Design the outer body of a ladybug cat toy that weighs 8 to 9 g and has to walk head first when a motor inside shakes its nose up and down with 0.31 N at 150 Hz. It drops over a hard ABS capsule: with x to the tail and z up from the floor, two 2 mm pegs stand at x -2.8 and 11 from z 15.6 to 17.8, a wall from z 11.2 to 13.2 runs round the tail (6.95 mm radius at x 8.4), and the capsule below is 14 mm wide there. In front it must hold down a head 14 mm wide, centred at x -15.6, with a flange 0.3 mm wide and 0.6 mm high at z 11.2. Cats will bite it, the whole toy may measure 55 by 23 by 23 mm, and 300,000 are wanted a year.

Walking needs springy legs and biting needs a soft skin, so one moulding in red 65 Shore A TPE does both. I choose a styrenic grade because cyanoacrylate bonds it to the ABS pegs and wall.

Twelve legs carry about 7 mN each at rest. A leg 11.4 mm long and 1.85 mm thick at mid-length buckles at about 44 mN with a modulus near 4 MPa; the front ones take most of the shaking and need a test. The legs leave the rim upright and curve 2.3 mm rearward, so they grip one way and slip the other. The rows bow outward to pass the capsule at the cell.

The dome is 1.3 mm thick at its crown, with cross ribs tying the two peg sockets to its sides. A collar laps the head's flange. Spots and stripe stand 0.2 mm proud. Each leg row parts along the legs' middle planes against a slide, so the mould's grooves can be polished and vented.

CAD program (build123d, mm):

```python
"""Back."""

from functools import cache
from math import cos, radians, sin, tan
from build123d import *

SIDES = (1, -1)
WALL = 1
DRAFT = 1
SLOPE = tan(radians(DRAFT))
LEAD_IN = 0.3
PLAY = 0.1  # on each side of what lies in a moulded seat
RIM_Z, RIM_TOP = 11.2, 12.5
RIM_ROUND, RIM_EDGE = 0.5, 0.3  # above, below
RIM_ROWS = [(-14.5, 7.6), (-10, 8.7), (-4, 9.5), (3, 9.9), (9, 9.9), (14, 9.4), (18, 8.1), (21.3, 4.7), (22.3, 0)]  # x, half width
DOME_AXIS_Z = 10.5
DOME_ROWS = [(-14.5, 7.3), (-10, 8.1), (-4, 9), (3, 9.5), (9, 9.5), (14, 8.9), (18, 7.5), (20.8, 4.7), (21.6, 2)]  # x, radius
DOME_R = max(r for _, r in DOME_ROWS)
DOME_WALL = 1.3
NECK_X, NECK_LEAN = -13.9, 30  # the dome's front edge at the rim, and its lean
COLLAR_R, COLLAR_BLEND = 8, 3
OPENING_NOSE_Y, OPENING_R, OPENING_TAIL_X = 5.5, 7, 15.7  # the opening under the back laps the lid round the cell and the tail
SOCKET_D, FRAME_T = 4, 0.8  # a socket for each of the lid's two pegs, tied to both sides of the dome by a cross rib
PAD = 0.2  # height of the spots and the stripe
SPOTS = [(-5.9, 36, 4.9), (2.9, 38, 3.4), (13.1, 35, 5.9)]  # x, angle from the spine, diameter
SPINE_SPOT_X, SPINE_SPOT_D = 3, 4.9
STRIPE_W, FLARE_X, FLARE_W = 1.1, 10, 8.4
LEG_X, LEG_PITCH = -9.8, 4.5
LEG_ROW = [7.3, 7.4, 7.6, 7.8, 8.2, 7.7]  # y of each root; the row bows out to pass a full wall round the cell
LEG_ROOT_D, LEG_TIP_D, LEG_TOE_R = 2.1, 1.6, 0.7
LEG_SWEEP = 23.5  # upright at the root, this far back at the tip
FEELER_ANGLE, FEELER_D, FEELER_KNOB_D = 23, 0.8, 1
FEELER_PATH = [(7.6, 11.8), (9.1, 11.8), (10.2, 12.5), (10.9, 13.5), (11.6, 13.9)]  # distance from the head's axis, z
HEAD_X, HEAD_Z, HEAD_R = -15.6, 12.4, 7
HEAD_REAR = 8.4  # from the crown back under the dome
HEAD_FLANGE = 0.3
HEAD_FLANGE_H = 0.6
NOSE_X, NOSE_ROUND = -22.9, 3.9
NOSE_Y, FLANK_Y = 4.8, 6.6  # the straight flank, at the nose and at the cell
POCKET_X, POCKET_R = 8.4, 6
BULGE_R = POCKET_R + WALL
TAIL_X, TAIL_R = 16.2, 4.1
CEILING_Z = 14.6
LID_TOP = CEILING_Z + WALL
PEG_D = 2
GLUE_GAP = 0.2
BACK_PEGS_X, BACK_PEG_L = (-2.8, 11), 2.2
NECK = Plane((NECK_X, 0, RIM_TOP), z_dir=(cos(radians(NECK_LEAN)), 0, -sin(radians(NECK_LEAN))))
LEGS = {f"{name} leg {k + 1}": (LEG_X + k * LEG_PITCH, side * y, RIM_Z) for name, side in (("right", 1), ("left", -1)) for k, y in enumerate(LEG_ROW)}


def drafted(outline, start, end):
    """The outline, laid at z = start, drawn to z = end and narrowing by the draft."""
    plane = Plane((0, 0, start), (1, 0, 0), (0, 0, 1 if end > start else -1))
    with BuildPart() as prism:
        with BuildSketch(plane):
            add(outline if end > start else outline.mirror(Plane.XZ))
        extrude(amount=abs(end - start), taper=DRAFT)
    return prism.part


def rib(xs, ys, root, tip, edge=0.0):
    """A drafted block from z = root to z = tip, where it spans xs and ys; edge rounds all of it but the root."""
    spread = 2 * SLOPE * abs(tip - root)
    with BuildSketch() as outline:
        with Locations((sum(xs) / 2, sum(ys) / 2)):
            Rectangle(abs(xs[1] - xs[0]) + spread, abs(ys[1] - ys[0]) + spread)
    with BuildPart() as block:
        add(drafted(outline.sketch, root, tip))
        if edge:
            fillet(block.edges().filter_by(lambda line: abs(line.center().Z - root) > PLAY), edge)
    return block.part


def post(at, d, root, tip, lead=0.0, flare=0.0, slope=SLOPE):
    """A round boss, peg or cored hole from z = root to z = tip, where it is d across; lead chamfers the tip, flare the root."""
    way, r_root = (1 if tip > root else -1), d / 2 + slope * abs(tip - root)
    foot = [(r_root + flare, root), (r_root, root + way * flare)] if flare else [(r_root, root)]
    crown = [(d / 2, tip - way * lead), (d / 2 - lead, tip)] if lead else [(d / 2, tip)]
    with BuildPart() as turned:
        with BuildSketch(Plane((*at, 0), (1, 0, 0), (0, -1, 0))):
            with BuildLine():
                Polyline((0, root), *foot, *crown, (0, tip), close=True)
            make_face()
        revolve(axis=Axis((*at, 0), (0, 0, 1)))
    return turned.part


def front_plan(inset=0.0, nose_y=NOSE_Y, flank_y=FLANK_Y):
    """The blunt nose and the two straight flanks, back to the middle of the cell."""
    with BuildSketch() as plan:
        with BuildLine():
            Polyline((NOSE_X + inset, inset - nose_y), (POCKET_X, inset - flank_y), (POCKET_X, flank_y - inset), (NOSE_X + inset, nose_y - inset), close=True)
        make_face()
        fillet(plan.vertices().group_by(Axis.X)[0], NOSE_ROUND - inset)
    return plan.sketch


def rear_plan(inset=0.0, cell_r=BULGE_R, tail_x=TAIL_X):
    """An egg: round about the cell, with two long arcs into the round tail."""
    r, t, run = cell_r - inset, TAIL_R - inset, tail_x - POCKET_X
    long_r = (run**2 + r**2 - t**2) / (2 * (r - t))
    joint = Vector(tail_x, 0) + Vector(run, long_r - r).normalized() * t
    with BuildSketch() as plan:
        with BuildLine():
            ThreePointArc((POCKET_X, r), (POCKET_X - r, 0), (POCKET_X, -r))
            for side in SIDES:
                TangentArc((POCKET_X, side * r), (joint.X, side * joint.Y), tangent=(1, 0))
            ThreePointArc(joint, (tail_x + t, 0), (joint.X, -joint.Y))
        make_face()
    return plan.sketch


def dome(grow=0.0):
    """The back's dome, a half turn about its axis, larger all round by grow."""
    profile = Edge.make_spline([Vector(row) for row in DOME_ROWS], [Vector(5, 1), Vector(0, -1)])
    rows = [profile @ (k / 12) + (profile % (k / 12)).rotate(Axis.Z, 90) * grow for k in range(13)]
    with BuildPart() as turned:
        with BuildSketch(Plane.XY.offset(DOME_AXIS_Z)):
            with BuildLine():
                Spline(rows, tangents=[profile % 0, profile % 1])
                Polyline(rows[-1], (rows[-1].X, 0), (rows[0].X, 0), rows[0])
            make_face()
        revolve(axis=Axis((0, 0, DOME_AXIS_Z), (1, 0, 0)), revolution_arc=180)
    return turned.part


def markings():
    """The raised spots and the spine stripe that flares at the tail."""
    tail_x = RIM_ROWS[-1][0]
    with BuildPart() as pads:
        with BuildSketch(Plane.XY.offset(DOME_AXIS_Z + 1)):
            with BuildLine():
                Polyline((FLARE_X, STRIPE_W / 2), (NECK_X, STRIPE_W / 2), (NECK_X, -STRIPE_W / 2), (FLARE_X, -STRIPE_W / 2))
                for side in SIDES:
                    TangentArc((FLARE_X, side * STRIPE_W / 2), (tail_x, side * FLARE_W / 2), tangent=(1, 0))
                Line((tail_x, FLARE_W / 2), (tail_x, -FLARE_W / 2))
            make_face()
            with Locations((SPINE_SPOT_X, 0)):
                Circle(SPINE_SPOT_D / 2)
        extrude(amount=DOME_R)
        for x, angle, d in SPOTS:
            with Locations(*[Location((x, 0, DOME_AXIS_Z), (side * angle, 0, 0)) for side in SIDES]):
                with Locations((0, 0, DOME_R)):
                    Cylinder(d / 2, DOME_R / 2)
        add(dome(PAD), mode=Mode.INTERSECT)
    return pads.part


def leg():
    """One tapered leg along an arc, from its root at the origin down to the floor."""
    sweep_angle = radians(LEG_SWEEP)
    toe = LEG_TOE_R * (1 - cos(sweep_angle)) + (LEG_TIP_D / 2 - LEG_TOE_R) * sin(sweep_angle)
    bow = (RIM_Z - toe) / sin(sweep_angle)
    with BuildPart() as limb:
        for share in (-0.06, 0.25, 0.5, 0.75, 1):
            a = sweep_angle * share
            with BuildSketch(Plane((bow * (1 - cos(a)), 0, -bow * sin(a)), (0, 1, 0), (sin(a), 0, -cos(a)))):
                Circle((LEG_ROOT_D + (LEG_TIP_D - LEG_ROOT_D) * share) / 2)
        loft()
        fillet(limb.faces().filter_by(GeomType.PLANE).sort_by(Axis.Z)[0].edges(), LEG_TOE_R)
    return limb.part


def feeler_plane(side):
    """The upright plane through the head's axis in which a feeler curls."""
    a = radians(180 + side * FEELER_ANGLE)
    return Plane((HEAD_X, 0, 0), (cos(a), sin(a), 0), (sin(a), -cos(a), 0))


def feeler(side):
    with BuildPart() as stalk:
        with BuildLine(feeler_plane(side)) as path:
            Spline(FEELER_PATH)
        with BuildSketch(Plane(path.line @ 0, Vector(0, 0, 1) - (path.line % 0) * (path.line % 0).Z, path.line % 0)):
            Circle(FEELER_D / 2)
        sweep(path=path.line)
        with Locations(path.line @ 1):
            Sphere(FEELER_KNOB_D / 2)
    return stalk.part


@cache
def back_skin():
    with BuildPart() as shell:
        add(dome())
        add(markings())
        split(bisect_by=Plane.XY.offset(RIM_TOP - RIM_ROUND))
        split(bisect_by=NECK)
    with BuildPart() as skin:
        with BuildSketch(Plane.XY.offset(RIM_Z)) as rim:
            with BuildLine():
                edge = Spline(RIM_ROWS + [(x, -y) for x, y in RIM_ROWS[-2::-1]])
                Line(edge @ 0, edge @ 1)
            make_face()
            with Locations((HEAD_X, 0)):
                Circle(COLLAR_R)
            fillet(rim.vertices().filter_by(lambda corner: abs(corner.Y) > 1), COLLAR_BLEND)
        extrude(amount=RIM_TOP - RIM_Z)
        fillet(skin.edges().group_by(Axis.Z)[-1], RIM_ROUND)
        fillet(skin.faces().sort_by(Axis.Z)[0].edges(), RIM_EDGE)
        add(shell.part)
        one_leg = leg()
        with Locations(*LEGS.values()):
            add(one_leg)
        add([feeler(side) for side in SIDES])
    return skin.part


@cache
def back_room():
    """The hollow for the lid, with two plain sockets for its pegs, and the seat of the head."""
    top = DOME_AXIS_Z + DOME_R
    with BuildPart() as room:
        add(drafted(front_plan(0, OPENING_NOSE_Y, OPENING_R - 2 * PLAY), RIM_Z, top))
        add(drafted(rear_plan(0, OPENING_R, OPENING_TAIL_X), RIM_Z, top))
        add(dome(-DOME_WALL), mode=Mode.INTERSECT)
        for x in BACK_PEGS_X:
            add(post((x, 0), SOCKET_D, top, LID_TOP), mode=Mode.SUBTRACT)
            add(rib((x - FRAME_T / 2, x + FRAME_T / 2), (-DOME_R, DOME_R), top, LID_TOP), mode=Mode.SUBTRACT)
            add(post((x, 0), PEG_D + GLUE_GAP, LID_TOP, LID_TOP + BACK_PEG_L + GLUE_GAP, flare=LEAD_IN))
        add(head_form())
    return room.part


def head_plan(inset=0.0):
    """Half of the head's outline: round in front, longer behind."""
    r, rear = HEAD_R - inset, HEAD_REAR - inset
    with BuildSketch() as plan:
        with BuildLine():
            CenterArc((HEAD_X, 0), r, 90, 90)
            EllipticalCenterArc((HEAD_X, 0), rear, r, start_angle=0, arc_size=90)
            Line((HEAD_X - r, 0), (HEAD_X + rear, 0))
        make_face()
    return plan.sketch


def head_dome(inset=0.0):
    """The head's dome on its short skirt."""
    with BuildPart() as cap:
        with BuildSketch(Plane.XY.offset(HEAD_Z)):
            add(head_plan(inset))
        revolve(axis=Axis((0, 0, HEAD_Z), (1, 0, 0)), revolution_arc=180)
        extrude(cap.faces().filter_by(Plane.XY), amount=HEAD_Z - RIM_Z, dir=(0, 0, -1))
    return cap.part


@cache
def head_form():
    """The head with the flange that the back's collar traps."""
    with BuildPart() as form:
        with BuildSketch(Plane.XY.offset(RIM_Z)):
            add(head_plan(-HEAD_FLANGE))
            mirror(about=Plane.XZ)
        extrude(amount=HEAD_FLANGE_H)
        add(head_dome())
    return form.part


with BuildPart() as back:
    add(back_skin())
    add(back_room(), mode=Mode.SUBTRACT)

result = back.part
```
